The push-in cap of a robot's clean-water tank needs a ring that holds it in the mouth and keeps water from slopping out while the robot drives.

- Tank mouth: a round hole 94 mm across in a lip 5 mm thick, rotationally moulded HDPE.
- Cap: its flange rests on top of the lip, and a round spigot 86 mm across reaches 14 mm down into the mouth.
- Cleaning staff pull the cap by hand, with wet gloves, several times a shift.
- The cap is vented, so there is no pressure to hold.

Clean water with detergent. 1,000 a year, plus spares.

Between spigot and mouth there is a gap of 4 mm all round. The mouth is a rotational moulding, so its size and roundness vary, and a soft ring suits it better than a close-fitting lip. I use closed-cell EPDM foam, which does not soak up water, and cut it from sheet on a steel-rule die.

The ring is 97.4 mm outside and 85.6 mm inside. It stretches slightly over the 86 mm spigot, where it is bonded under the flange. There it stands 5.9 mm proud, and the mouth squeezes it to 4 mm, or by 32%. That grips the cap and still lets it come out by hand.

It is 5 mm thick, the same as the lip, so the whole edge of the mouth bears on foam.

CAD program (CadQuery, mm):

```python
"""Filler gasket."""

import cadquery as cq

CLEAN_NECK = (120, 0, 20)
NECK_LIP = 13
SPIGOT_GAP = 4
GASKET_GRIP = 1.7
GASKET_T = 5


def neck_ring(neck, inner, outer, t):
    return (
        cq.Workplane("XY")
        .circle(neck[0] / 2 + outer)
        .circle(neck[0] / 2 + inner)
        .extrude(t)
    )


GASKET = (-NECK_LIP - SPIGOT_GAP - 0.2, GASKET_GRIP - NECK_LIP, -GASKET_T)


def make_filler_gasket():
    return neck_ring(CLEAN_NECK, *GASKET)


result = make_filler_gasket()
```
